This part closes the base of a small desk camera and carries its folding stand. Datum: base centre at desk level, y rearward, z up, mm.

- Shell: rim at z 4.7, 48.4 × 46.3 outside, wall 1.25, leaning in 2°. Its hollow front lip, back face at y −16.6, needs closing.
- Above: a metal plate at z 12.9, with 1.6 mm screw points at (±18, ±12).
- Stand: turns about x at y 20.6, z 2.35, between cheeks 16.8 apart. Two knurled friction inserts, Ø2.5 × 5, enter from the sides.
- At 100° a 9 wide tongue, reaching within 1.4 of the axis, stops here with 1.1 N m.
- Heat: 0.8 W through a 7 × 7 pad at (2, 1), hanging from z 6.9, to be squeezed from 1 to 0.75.
- A microphone board rests at z 7.6, y −19.
- A tripod screw reaches z 5.5 at the centre.
- A circuit board hangs over the floor, underside at z 8.5. Its screw heads reach down to z 7.95, its plugs to 6.75, and the leads round its sides to about 7.2.
- A 0.5 rubber pad goes underneath. Its flap, 37 wide, runs on down the lip's back face.

150,000 a year.

The cover must conduct heat and take a hard stop in a small hinge, so it is metal. Zinc die casting forms the floor, 0.7 mm thick over the rubber pad, with posts and hinge in one piece.

The stop bears between 1.4 and 2.1 mm from the axis: 1.1 N m / 1.75 mm is about 630 N, or 100 MPa over 9 mm. The knuckle is 16.4 mm wide and 4.2 mm across. Its insert bores are drilled blind, 5.8 mm deep from each end plus 0.7 mm for the drill's point, so the middle 3.5 mm of the knuckle stays solid. On either side the full bores run 2.1 mm behind the stop, open into its notch and leave a wall of 0.85 mm. The stop's moment bends this section, which is 2.1 mm thick at the axis. Its plastic modulus is about 6.2 mm³; at zinc's yield of some 210 MPa it gives way at 1.3 N m, against 1.1. It holds, with little to spare but for the help of the knuckle's ends, and may yield locally in the notch's corner.

Ribs 2.6 mm wide run from the knuckle to the rear posts, and low sills link these to the front posts, so the moment reaches all four screws. The posts rise to the plate at z 12.9. They are hollow from below, with a 1.7 mm floor under each screw head.

A raised bed at z 6.15 squeezes the heat pad to 0.75 mm. The underside is recessed 0.3 mm, which locates the rubber pad and leaves it 0.2 mm proud.

CAD program (CadQuery, mm):

```python
"""Bottom cover."""

import math
import cadquery as cq

BASE_PLAN = (24.18, 23.17, 13.2, 0.45)
BASE_LEAN = 2
RIM_Z = 4.7
LIP_Y = -16.6
LIP_COVE = 2
USB_Z = 11.2
MIC_Z = 11.6
BASE_WALL, WALL = 1.25, 1.2
PLAY = 0.12  # between shell and cover, on each side
PAN_FACE_Z = 15.1
POSTS = [(x, y) for x in (-18, 18) for y in (-12, 12)]  # the bottom cover's screws
COVER_WALL = 1
PAD_RECESS = 0.3
PAD_BACK = 17.2
PAD_FLAP_W = 37
COVER_RIB_AT, COVER_RIB_W, COVER_RIB_TOP = (5.5, 19.6), 2.6, 7.6  # from the knuckle to the rear posts
SILL_W, SILL_TOP = 4.6, 6.6  # from the rear posts to the front ones, under the leads
POST_D, POST_BORE, POST_FLOOR = 5.2, 3.3, 1.7
HINGE_Y, HINGE_Z, KNUCKLE_R, KNUCKLE_W, KNUCKLE_GAP, NECK_W = 20.6, 2.35, 2.1, 16.4, 0.2, 8.4
STAND_RANGE = 100
TONGUE_W = 9
TRIPOD_THREAD = 6.35
TRIPOD_DEPTH = 5.5
SLEEVE_D = 2.5
SLEEVE_L = 5
SLEEVE_SEAT = SLEEVE_L + 0.8
PLATE_T = 1
PLATE_TOP = PAN_FACE_Z - WALL
PLATE_Z = PLATE_TOP - PLATE_T
MAIN_T = 1
BOARD_T = 0.8
MAIN_TOP = USB_Z - 1.7
MAIN_Z = MAIN_TOP - MAIN_T
PROCESSOR_AT = (2, 1)
CAN = (15, 13, 1.6)
CAN_Z = MAIN_Z - CAN[2]
HEAT_PAD_GAP = 0.75
MIC_SEAT_Y, GASKET, GASKET_SQUEEZE = -20.4, (4, 1.4, 1.5), 0.5
MIC_BOARD = (28, 8)
MIC_BOARD_Y = MIC_SEAT_Y + GASKET[2] - GASKET_SQUEEZE + BOARD_T  # its back
CLEAR = {1.4: 1.6, 1.6: 1.8}


def slope(degrees):
    return math.tan(math.radians(degrees))


def polar(r, degrees):
    return r * math.cos(math.radians(degrees)), r * math.sin(math.radians(degrees))


def squircle(plan, inset, z):
    """A rounded square of eight tangent arcs: four crowned sides and four corners."""
    a, b, r, crown = plan
    cx, cy = a - crown - r, b - crown - r
    ways = [((cy**2 - crown**2) / (2 * crown), cy), (1, 1), (cx, (cx**2 - crown**2) / (2 * crown))]
    quarter = [(cx + u / math.hypot(u, v) * (r - inset), cy + v / math.hypot(u, v) * (r - inset)) for u, v in ways]
    half = [*quarter, (0, b - inset), *((-x, y) for x, y in quarter[::-1]), (inset - a, 0)]
    points = [*half, *((-x, -y) for x, y in half), half[0]]
    outline = cq.Workplane("XY", origin=(0, 0, z)).moveTo(*points[0])
    for k in range(1, 16, 2):
        outline = outline.threePointArc(points[k], points[k + 1])
    return outline.close()


def boss(x0, x1, y0, y1, root, tip, draft, radius=0.0):
    """A rectangular boss from root up to tip, narrowing by the draft."""
    sketch = cq.Sketch().rect(x1 - x0, y1 - y0)
    if radius:
        sketch = sketch.vertices().fillet(radius).reset()
    return (
        cq.Workplane("XY", origin=((x0 + x1) / 2, (y0 + y1) / 2, root))
        .placeSketch(sketch)
        .extrude(tip - root, taper=draft)
    )


def posts(points, d, root, tip, draft):
    """Round bosses, d across at the tip and widening to the root by the draft."""
    cone = cq.Solid.makeCone(d / 2 + (tip - root) * slope(draft), d / 2, tip - root)
    return (
        cq.Workplane("XY", origin=(0, 0, root))
        .pushPoints(points)
        .eachpoint(lambda loc: cone.moved(loc), True)
    )


CENTRE = [(0, 0)]


def base_plan(z, inset=0.0):
    """The base's leaning outline at a height."""
    return squircle(BASE_PLAN, inset + (z - RIM_Z) * slope(BASE_LEAN), z)


def stand_room(grow=0.0):
    """The room that the stand takes behind the lip."""
    y, z = LIP_Y - grow, RIM_Z + grow
    return (
        cq.Workplane("YZ")
        .polyline([
            (y - (RIM_Z - LIP_COVE + 2) * slope(BASE_LEAN), -2),
            (30, -2),
            (30, z),
            (y + (LIP_COVE + grow) * slope(BASE_LEAN), z),
        ])
        .close()
        .extrude(30, both=True)
        .edges("|X").edges(">Z").edges("<Y")
        .fillet(LIP_COVE + grow)
    )


def base_pad(grow, bottom, top):
    """The base pad's plan as a block, with its flap run on past the lip."""
    front, back = LIP_Y + LIP_COVE + 0.5 - grow, PAD_BACK + grow
    height = top - bottom
    band = (
        cq.Workplane("XY")
        .box(60, back - front, height, centered=(True, False, False))
        .translate((0, front, bottom))
    )
    flap = (
        cq.Workplane("XY")
        .box(PAD_FLAP_W + 2 * grow, 30, height, centered=(True, False, False))
        .translate((0, -30, bottom))
    )
    return (
        squircle(BASE_PLAN, 2.3 - grow, bottom)
        .extrude(height)
        .intersect(band)
        .edges("|Z").edges(">Y")
        .fillet(1 + grow)
        .union(flap)
    )


def cover_hollows():
    """The pad's recess, the room for a tripod screw's tip and the screws' ways up the posts."""
    return (
        stand_room(PAD_RECESS)
        .intersect(base_pad(0.1, -1, RIM_Z + 1))
        .union(posts(CENTRE, TRIPOD_THREAD + 0.5, RIM_Z, TRIPOD_DEPTH, 5))
        .union(posts(POSTS, POST_BORE, RIM_Z, PLATE_Z - POST_FLOOR, 2))
        .union(posts(POSTS, CLEAR[1.6], PLATE_Z - POST_FLOOR, PLATE_Z, 2))
    )


def cover_casting():
    top = RIM_Z + COVER_WALL
    plans = [base_plan(z, BASE_WALL + PLAY).val() for z in (0.1, top)]
    cover = cq.Workplane(obj=cq.Solid.makeLoft(plans, True))

    # the trough that closes the lip
    trough = (
        cq.Workplane("XY")
        .box(60, 30, 10 - 0.1 - WALL, centered=(True, False, False))
        .translate((0, -30, 0.1 + WALL))
        .cut(stand_room(COVER_WALL))
    )
    cover = cover.cut(trough)

    for side in (-1, 1):  # rests for the microphone board
        x0, x1 = sorted((side * 3.2, side * 4.8))
        cover = cover.union(boss(x0, x1, MIC_BOARD_Y - 1.6, LIP_Y + 1, 0.5, MIC_Z - MIC_BOARD[1] / 2 - 0.05, 1.5))
    cover = cover.cut(stand_room())
    cover = cover.union(posts(POSTS, POST_D, top, PLATE_Z, 1.5))

    for side in (-1, 1):  # ribs and sills take the moment of the stand's stop to the screws
        (x0, y0), (x1, y1) = ((side * x, y) for x, y in (COVER_RIB_AT, POSTS[-1]))
        rib = (
            boss(0, math.hypot(x1 - x0, y1 - y0), -COVER_RIB_W / 2, COVER_RIB_W / 2, top, COVER_RIB_TOP, 2)
            .rotate((0, 0, 0), (0, 0, 1), math.degrees(math.atan2(y1 - y0, x1 - x0)))
            .translate((x0, y0, 0))
        )
        sill = boss(x1 - SILL_W / 2, x1 + SILL_W / 2, -y1, y1, top, SILL_TOP, 2)
        cover = cover.union(rib).union(sill)

    cover = cover.union(
        boss(-KNUCKLE_W / 2, KNUCKLE_W / 2, HINGE_Y - KNUCKLE_R, HINGE_Y + 0.4, top, COVER_RIB_TOP, 2, 0.5)
    )
    cover = cover.union(  # the heat pad's bed
        boss(-4.6, PROCESSOR_AT[0] + 4.1, -4.6, PROCESSOR_AT[1] + 4.1, top, CAN_Z - HEAT_PAD_GAP, 10, 2)
    )
    return cover.cut(cover_hollows()).union(knuckle())


def make_bottom_cover():
    r = SLEEVE_D / 2
    point = SLEEVE_SEAT + (r - 0.15) / slope(59)  # the drill's
    profile = [(0, -1), (r, -1), (r, SLEEVE_SEAT), (0.15, point), (0, point)]
    cover = cover_casting()
    for side in (-1, 1):  # blind, so that the knuckle's middle stays solid behind the stop
        bore = (
            cq.Workplane("XY", origin=(side * KNUCKLE_W / 2, HINGE_Y, HINGE_Z))
            .polyline([(-side * depth, radius) for radius, depth in profile])
            .close()
            .revolve(360, (0, 0, 0), (1, 0, 0))
        )
        cover = cover.cut(bore)
    return cover


def knuckle_front():
    """Front view of the knuckle, whose ends have draft, run through to the rear."""
    low, high = KNUCKLE_W / 2 - 0.05, KNUCKLE_W / 2 + 0.05
    return (
        cq.Workplane("XZ")
        .polyline([(low, 0), (high, RIM_Z), (-high, RIM_Z), (-low, 0)])
        .close()
        .extrude(-30)
    )


def knuckle():
    """The middle of the stand's hinge, with the neck that ties it to the cover and a notch whose rear wall stops the leaf's tongue."""
    web = (
        cq.Workplane("YZ")
        .polyline([
            (HINGE_Y - KNUCKLE_R, HINGE_Z),
            (HINGE_Y + 1.2, HINGE_Z),
            (HINGE_Y + 1.1, RIM_Z),
            (HINGE_Y - KNUCKLE_R - 0.06, RIM_Z),
        ])
        .close()
        .extrude(KNUCKLE_W, both=True)
    )
    neck = boss(-NECK_W / 2, NECK_W / 2, HINGE_Y, HINGE_Y + KNUCKLE_R - 0.25, HINGE_Z, RIM_Z, 1)
    notch_w = TONGUE_W + 2 * KNUCKLE_GAP + 0.2
    notch = (
        cq.Workplane("YZ", origin=(0, HINGE_Y, HINGE_Z))
        .polyline([
            (-4, KNUCKLE_R + 1),
            (-0.9, KNUCKLE_R + 1),
            (-0.8, 0),
            (0, 0),
            polar(4, 180 + STAND_RANGE),
            (-4, -4),
        ])
        .close()
        .extrude(TONGUE_W, both=True)
        .intersect(boss(-notch_w / 2, notch_w / 2, 0, 30, 0, RIM_Z, 1))
    )
    return (
        cq.Workplane("YZ", origin=(0, HINGE_Y, HINGE_Z))
        .circle(KNUCKLE_R)
        .extrude(KNUCKLE_W, both=True)
        .union(web)
        .intersect(knuckle_front())
        .union(neck)
        .cut(notch)
    )


result = make_bottom_cover()
```
